A 24 V actuator raises the camera arm of a tank robot. Its rear eye hangs between two of these parts, one on each side of the arm.

Datum: the axis of the eye's pin.

- The pin is 10 mm thick, with 52.8 mm between its head and its clip. The same pin is used at the actuator's other end, where it spans 52 mm.
- The arm is a stainless channel, 40 mm wide over its 3 mm sides. Their lower edges lie 25 mm above the datum. A row of 6 mm holes in the sides, centred 38 mm above it, must stay open.
- The actuator lies nearly parallel to the arm. It pushes rearward with up to 1,200 N, shared by the pair.
- The actuator's round body is 42 mm thick, wider than the arm, and begins 16 mm forward of the pin.
- Both holes must line up.
- Wet with wastewater; 120 a year.

Each lug carries 600 N, 25 mm below the arm's edge: a moment of 15 N m that tries to peel its front end off the arm. A flat plate of 304, laser-cut and welded to the channel's side, is enough.

The thickness of 6 mm makes the pair 40 + 2 × 6 = 52 mm wide, so the pin from the other end fits here too. On the pin it gives a pressure of 600 / (10 × 6) = 10 MPa.

The root is 72 mm long and reaches 50 mm forward of the pin but only 22 mm back, because the rearward push pulls the front of the weld. It overlaps the channel's side by 8 mm and ends 2 mm below the row of holes. At the pin's axis the lug is 28.5 mm wide, and its lower corners have 12 mm radii. Its front edge there lies 13 mm forward of the pin, 3 mm short of the actuator's body; further forward its lower edge rises clear of the body.

The 10 mm hole is reamed after welding, in line with its partner.

CAD program (CadQuery, mm):

```python
"""Arm lug."""

import cadquery as cq

ARM_LUG_T = 6
STRUT_PIN_D = 10


def plate(thickness, *corners):
    """A plate through corners (x, y, radius), rounded at each of them."""
    body = cq.Workplane("XY").polyline([corner[:2] for corner in corners]).close().extrude(thickness)
    for x, y, radius in corners:
        body = body.edges(cq.selectors.NearestToPointSelector((x, y, thickness / 2))).fillet(radius)
    return body


result = (
    plate(ARM_LUG_T, (-22, 33, 2), (-13, -13, 12), (13, -13, 12), (13, 10, 6), (50, 25, 4), (50, 33, 2))
    .faces(">Z")
    .workplane(origin=(0, 0, 0))
    .hole(STRUT_PIN_D)
)
```
